- Body of a 240 g tracked classroom robot. Datum: middle of its underside; x left, y rearward, z up.
- Two gear motors, 10 wide, 12 high, 24 long, that run warm. Shafts along x at z 8.1, fronts at x ±27; the left motor at y +32.5, the right at y -32.5.
- Behind each motor a forked keeper, 12 wide and 2.4 thick, clicked in from above.
- An idler wheel opposite each motor along its side: bore 10.4 x 14, widening to 12.4 behind. Track plane at x ±40. A jammed track pulls an idler inward with 14 N.
- Wheels' inner faces at x ±28.8.
- Controller board 53.3 x 68.6 x 1.6, slid in from the rear, underside at z 28.4.
- Battery 45 x 31 x 17 on the floor, under a clip-on bar.
- At each end a module plate, 46.6 over its tongues and 5 thick, dropped in to z 16 and held by sprung barbs.
- Leads leave sideways.
- 20 a year.

The motors warm this part and its catches flex, so it is PETG. At 20 a year it is printed, floor down, with support only under the flats of the two axle stubs and under their snap fingers, which would otherwise start in mid-air.

The board sets the width: grooves for 53.3 mm in the side walls give 57 mm. The wheelbase sets the length: five track links of 13 mm make 65 mm, and half a motor, 0.1 mm of play and the end wall beyond each shaft bring it to 81.2 mm. The motor pockets lie at opposite corners, with the battery bay between them. The floor is 2 mm thick, the side walls 2.5 and the end walls 3.

Each idler runs on a solid 10 mm stub. Its snap finger faces the tub's middle, the side that the pulled wheel does not press on. Where the finger's slit begins, 14 N at 9 mm gives about 2 MPa. The stubs stand at 32.65 mm, 0.15 further out than the shafts, to take up play in the bore.

The grooves flare where the board has crossed the side windows, so it finds its way in again. A 0.5 mm detent behind it resists the pull of a USB plug, and the wall there is thinned so that it can give.

The model, in CadQuery:

```python
"""Chassis."""

import math
import cadquery as cq

UP = (True, True, False)
SIDES = (1, -1)
LOCATE = 0.1
RUN = 0.2
LEAD_IN = 0.4
CATCH = 0.6  # how far a catch reaches over its mate
CLICK_PLAY = 0.3  # behind a catch that has clicked in
HOLD_RAMP = 1 / math.tan(math.radians(55))  # run per rise on the back of a catch that holds firmly, yet lets go by hand
PITCH = 13
RUN_LINKS = 5  # in each straight run
WHEELBASE = RUN_LINKS * PITCH
MOTOR_W, MOTOR_H = 12, 10
GEARBOX_L, CAN_L = 9, 15
FLOOR, SIDE_WALL, END_WALL = 2, 2.5, 3
AXLE_UP = FLOOR + LOCATE + MOTOR_W / 2
TUB_W, TUB_H, TUB_R = 57, 32, 2
TUB_L = WHEELBASE + 2 * (END_WALL + LOCATE + MOTOR_H / 2)
POST = 7  # corner posts, which carry the module grooves
SLOT_W = TUB_W - 2 * POST
SLOT_Z = 16
PLATE_T = 5
TONGUE, LIP = 2, 1.2
CLICK_Z, CLICK_H = 4.5, 2.4
STUB_D, STUB_NOSE = 10, 2
STUB_FLAT = 0.9  # off the underside: the support under the journal touches only this flat, inside the running circle
FINGER_ROOT, FINGER_T, FINGER_H, FINGER_GAP, FINGER_BARB = 2.5, 1.5, 5, 0.9, 0.8
IDLER_SET = 0.15  # an idler's stub stands further from the motor by the bore's play, which the track takes up
WHEEL_GAP = 0.3
BORE_L = 14  # of an idler, up to the barb's seat
MOTOR_X = TUB_W / 2 - 1.5  # the gearbox's front
MOTOR_RIB, SOCKET_ROOF, BOSS_HOLE = 3, 1.6, 4.5
KEEPER_T = 2.4
KEEPER_W = 12
KEEPER_H = 13.8
KEEPER_X = MOTOR_X - GEARBOX_L - CAN_L - CLICK_PLAY - KEEPER_T / 2
KEEPER_CLICK_Z = 2.1
FLAP_T, FLAP_Y = 1.4, 18  # the side walls are thinned from here to the rear, so that they spring
DETENT, DETENT_L = 0.5, 4  # behind the controller
FUNNEL, FUNNEL_L = 1.3, 8  # the flare of the front grooves, which catches the controller once it has crossed the windows
WINDOW_TOP, WINDOW_DEEP, WINDOW_Y = 45, 10, 2.5
PACK_L = 45
PACK_W = 31
PACK_X = TUB_W / 2 - SIDE_WALL - RUN - PACK_L / 2  # against the left wall, so that its leads can bend on the right
BAY_RIB, BAY_L, BAY_H = 2.4, 24, 9
BAY_Y = PACK_W / 2 + RUN + BAY_RIB  # the ribs' outer faces
STRAP_W = 12
STRAP_CLICK_Z = 2.4
UNO_CORNER = 66.04
UNO_W = 53.34
PCB_T = 1.6
UNO_REAR, UNO_UP = 30.6, 28.4  # its USB edge; its underside above the chassis's
LEDGE_X, RAIL_X = 25.3, 25.8  # under and over the board's edge
TOW_H = 9


def stub():
    """An axle along +x from the wall. Weight and track pull bear on its underside and on -y; the finger on +y only keeps the wheel on."""
    r, neck = STUB_D / 2, WHEEL_GAP + BORE_L + RUN
    barb, core = r + RUN + FINGER_BARB, r - FINGER_T - FINGER_GAP
    axle = (
        cq.Workplane()
        .polyline([(0, 0), (0, r + LEAD_IN), (LEAD_IN, r), (neck + STUB_NOSE - 2 * LEAD_IN, r), (neck + STUB_NOSE, r - 2 * LEAD_IN), (neck + STUB_NOSE, 0)])
        .close()
        .revolve(360, (0, 0), (1, 0))
    )
    # the barb
    axle = axle.union(
        cq.Workplane()
        .polyline([(neck, core), (neck, barb), (neck + LEAD_IN, barb), (neck + STUB_NOSE, r - LEAD_IN), (neck + STUB_NOSE, core)])
        .close()
        .extrude(FINGER_H / 2, both=True)
    )
    # rounded to the bore that it passes
    nose = cq.Workplane("YZ", origin=(neck, 0, 0))
    axle = axle.cut(
        nose.moveTo(barb, 0).rect(STUB_D, STUB_D).extrude(STUB_NOSE)
        .cut(nose.moveTo(FINGER_BARB + RUN, 0).circle(r - LOCATE).extrude(STUB_NOSE, combine=False))
        .cut(cq.Workplane("YZ", origin=(neck, 0, 0)).circle(r).extrude(STUB_NOSE))
    )
    # the slit that frees the finger
    axle = axle.cut(
        cq.Workplane(origin=(FINGER_ROOT + neck, core + FINGER_GAP / 2, 0))
        .slot2D(2 * neck, FINGER_GAP)
        .extrude(STUB_D, both=True)
    )
    for s in SIDES:
        axle = axle.cut(
            cq.Workplane(origin=(FINGER_ROOT + FINGER_GAP / 2, core + FINGER_GAP / 2, s * (FINGER_H + r) / 2))
            .box(2 * neck, r, r, centered=(False, False, True))
        )
    return axle.cut(cq.Workplane(origin=(0, 0, STUB_FLAT - 2 * r)).box(4 * neck, 4 * r, r, centered=UP))


def click(deeper=0.0, play=0.0):
    """The barb on a plate's leaf, ramped so that a module pulls out by hand; deeper and with play, it is the notch in the post."""
    tip = PLATE_T + LOCATE + CATCH + deeper
    return (
        cq.Workplane("YZ")
        .polyline([(PLATE_T, CLICK_Z - CLICK_H - play), (tip, CLICK_Z - 0.6 - play), (tip, CLICK_Z + play), (PLATE_T, CLICK_Z + play + tip - PLATE_T)])
        .close()
    )


def end_slot():
    """The room for a module plate: outer face on y = 0, sill on z = 0."""
    notch = click(LOCATE, LOCATE)
    return (
        cq.Workplane()
        .box(SLOT_W, PLATE_T, TUB_H, centered=(True, False, False))
        .union(cq.Workplane(origin=(0, LIP, 0)).box(SLOT_W + 2 * TONGUE, PLATE_T + LOCATE - LIP, TUB_H, centered=(True, False, False)))
        .union(notch.extrude(SLOT_W / 2 + TONGUE, both=True))
    )


def tub(stubs, apart):
    """Underside on z = 0. stubs: (side, end) of each axle; every snap finger faces the tub's middle."""
    slot, axles = end_slot(), {-1: stub()}
    axles[1] = axles[-1].mirror("XZ")
    shell = (
        cq.Workplane()
        .box(TUB_W, TUB_L, TUB_H, centered=UP)
        .edges("|Z").fillet(TUB_R)
        .faces("<Z").chamfer(LEAD_IN)
        .cut(cq.Workplane(origin=(0, 0, FLOOR)).box(TUB_W - 2 * SIDE_WALL, TUB_L - 2 * POST, TUB_H, centered=UP))
        .cut(cq.Workplane(origin=(0, 0, FLOOR)).box(SLOT_W, TUB_L - 2 * END_WALL, TUB_H, centered=UP))
    )
    for end in SIDES:
        shell = shell.cut(slot.rotate((0, 0, 0), (0, 0, 1), 90 + 90 * end).translate((0, end * TUB_L / 2, SLOT_Z)))
    for side, end in stubs:
        axle = axles[side * end].rotate((0, 0, 0), (0, 0, 1), 90 - 90 * side)
        shell = shell.union(axle.translate((side * TUB_W / 2, end * apart / 2, AXLE_UP)))
    return shell


def keeper_outline(wider=0.0, play=0.0):
    """The motor keeper seen along the motor, tips on y = 0; wider and with play, it is the keeper's seat."""
    half = KEEPER_W / 2 + wider
    tip = half + LOCATE + CATCH
    side = [(KEEPER_W / 2 - LEAD_IN + 2 * play, 0), (tip, KEEPER_CLICK_Z - 0.6 - play), (tip, KEEPER_CLICK_Z + play), (half, KEEPER_CLICK_Z + play + (tip - half) * HOLD_RAMP), (half, KEEPER_H + 4 * play)]
    return side + [(-x, y) for x, y in reversed(side)]


def strap_barb(s, deeper=0.0):
    """The barb on a leg of the battery keeper, in y and in z above the floor; deeper, it is the notch in the bay's rib."""
    root, tip = BAY_Y + LOCATE, BAY_Y - CATCH - deeper
    return [(s * y, z) for y, z in ((root, 0), (tip, STRAP_CLICK_Z - 0.6 - deeper), (tip, STRAP_CLICK_Z + deeper), (root, STRAP_CLICK_Z + deeper + (root - tip) * HOLD_RAMP))]


def groove(s, y, wider=0.0):
    """The section at y of a groove for the Uno's 1.6 board, its roof sloped to print."""
    side, roof = UNO_W / 2 + RUN + wider, UNO_UP + PCB_T + RUN
    points = [(LEDGE_X, UNO_UP), (side, UNO_UP), (side, roof), (LEDGE_X, roof + side - LEDGE_X)]
    return cq.Wire.makePolygon([cq.Vector(s * x, y, z) for x, z in points], close=True)


seat = keeper_outline(LOCATE, LOCATE)
pocket_w, pocket_h = MOTOR_H + LOCATE + RUN, MOTOR_W + 2 * RUN
inner, skin = TUB_W / 2 - SIDE_WALL, TUB_W / 2 - FLAP_T
side, bump = UNO_W / 2 + RUN, UNO_W / 2 - DETENT
stop, mouth = UNO_REAR - UNO_CORNER - LOCATE, WINDOW_Y - WINDOW_TOP / 2 + TUB_H - UNO_UP
under = UNO_UP - LEAD_IN - (inner - LEDGE_X)

chassis = tub([(1, -1), (-1, 1)], WHEELBASE + 2 * IDLER_SET)
for end, top in ((-1, UNO_UP - RUN), (1, SLOT_Z + TOW_H)):  # the controller slides in over the posts
    chassis = chassis.cut(cq.Workplane(origin=(0, end * (TUB_L - POST) / 2, top)).box(2 * inner, POST, TUB_H, centered=UP))

for s in SIDES:
    # rail for the controller
    chassis = chassis.union(
        cq.Workplane("XZ")
        .polyline([(s * x, z) for x, z in ((inner, under), (LEDGE_X, UNO_UP - LEAD_IN), (LEDGE_X, UNO_UP), (RAIL_X, UNO_UP), (RAIL_X, TUB_H), (inner, TUB_H))])
        .close()
        .extrude(TUB_L / 2, both=True)
    )
    chassis = (
        chassis
        .cut(cq.Solid.extrudeLinear(groove(s, stop), [], cq.Vector(0, TUB_L, 0)))
        .cut(cq.Solid.makeLoft([groove(s, mouth - FUNNEL_L), groove(s, mouth, FUNNEL)], True))
        .cut(cq.Solid.makeLoft([groove(s, TUB_L / 2 - DETENT_L), groove(s, TUB_L / 2, CATCH)], True))
    )
    # detent behind the board, steep enough to outlast the pull of a USB plug
    chassis = chassis.union(
        cq.Workplane(origin=(0, 0, UNO_UP))
        .polyline([(s * side, UNO_REAR - LOCATE), (s * bump, UNO_REAR - LOCATE + (side - bump) * HOLD_RAMP), (s * side, UNO_REAR + DETENT_L)])
        .close()
        .extrude(PCB_T + 1)
    )
    # parts the wall from its post, so that the detent can give
    chassis = chassis.cut(
        cq.Workplane("XZ", origin=(0, FLAP_Y, 0))
        .polyline([(s * inner, SLOT_Z), (s * skin, SLOT_Z + skin - inner), (s * skin, under - skin + inner), (s * inner, under)])
        .close()
        .extrude(-TUB_L / 2)
    )

# side windows
chassis = chassis.cut(
    cq.Workplane("YZ", origin=(0, WINDOW_Y, TUB_H))
    .polyline([(-WINDOW_TOP / 2, 0), (WINDOW_TOP / 2, 0), (WINDOW_TOP / 2 - WINDOW_DEEP, -WINDOW_DEEP), (WINDOW_DEEP - WINDOW_TOP / 2, -WINDOW_DEEP)])
    .close()
    .extrude(TUB_W, both=True)
)

# ribs of the battery bay, along both sides and across the leads' end
ribs = (
    cq.Workplane(origin=(0, 0, FLOOR))
    .pushPoints([(PACK_X, s * (BAY_Y - BAY_RIB / 2)) for s in SIDES])
    .rect(BAY_L, BAY_RIB)
    .pushPoints([(PACK_X - PACK_L / 2 - RUN - BAY_RIB / 2, 0)])
    .rect(BAY_RIB, BAY_L)
    .extrude(BAY_H)
    .faces(">Z").chamfer(CATCH)
)
chassis = chassis.union(ribs)
for s in SIDES:
    chassis = chassis.cut(
        cq.Workplane("YZ", origin=(PACK_X, 0, FLOOR))
        .polyline(strap_barb(s, LOCATE))
        .close()
        .extrude(STRAP_W / 2 + RUN, both=True)
    )

# motor seats at opposite corners
rib = TUB_L / 2 - END_WALL - pocket_w - MOTOR_RIB
socket = (
    cq.Workplane(origin=(MOTOR_X - GEARBOX_L, rib, FLOOR))
    .box(inner - MOTOR_X + GEARBOX_L, MOTOR_RIB + pocket_w, pocket_h + SOCKET_ROOF, centered=False)
    .union(cq.Workplane(origin=(KEEPER_X - KEEPER_T - 1, rib, FLOOR)).box(inner - KEEPER_X, MOTOR_RIB, pocket_h, centered=False))
)
pocket = cq.Workplane(origin=(MOTOR_X - GEARBOX_L - 1, rib + MOTOR_RIB, FLOOR)).box(GEARBOX_L + 1, pocket_w, pocket_h, centered=False)
boss = cq.Workplane("YZ", origin=(MOTOR_X, WHEELBASE / 2, AXLE_UP)).circle(BOSS_HOLE / 2).extrude(SIDE_WALL, both=True)
boss_lead = cq.Workplane(
    obj=cq.Solid.makeCone(BOSS_HOLE / 2 + LEAD_IN, BOSS_HOLE / 2, LEAD_IN, cq.Vector(MOTOR_X, WHEELBASE / 2, AXLE_UP), cq.Vector(1, 0, 0))
)
roof_lead = (  # lead-in under the roof
    cq.Workplane()
    .box(2 * LEAD_IN, pocket_w, 2 * LEAD_IN)
    .rotate((0, 0, 0), (0, 1, 0), 45)
    .translate((MOTOR_X - GEARBOX_L, rib + MOTOR_RIB + pocket_w / 2, FLOOR + pocket_h))
)
rib_lead = (  # and along the rib, where the motor is let down
    cq.Workplane()
    .box(inner - KEEPER_X, 2 * LEAD_IN, 2 * LEAD_IN)
    .rotate((0, 0, 0), (1, 0, 0), 45)
    .translate((MOTOR_X - GEARBOX_L - (inner - KEEPER_X) / 2, rib + MOTOR_RIB, FLOOR + pocket_h))
)
keeper_seat = (
    cq.Workplane("YZ", origin=(KEEPER_X, WHEELBASE / 2, FLOOR))
    .polyline(seat)
    .close()
    .extrude(KEEPER_T / 2 + RUN, both=True)
)
for s in SIDES:
    turn = 90 - 90 * s
    chassis = chassis.union(socket.rotate((0, 0, 0), (0, 0, 1), turn))
    for room in (pocket, boss, boss_lead, roof_lead, rib_lead, keeper_seat):
        chassis = chassis.cut(room.rotate((0, 0, 0), (0, 0, 1), turn))

result = chassis
```
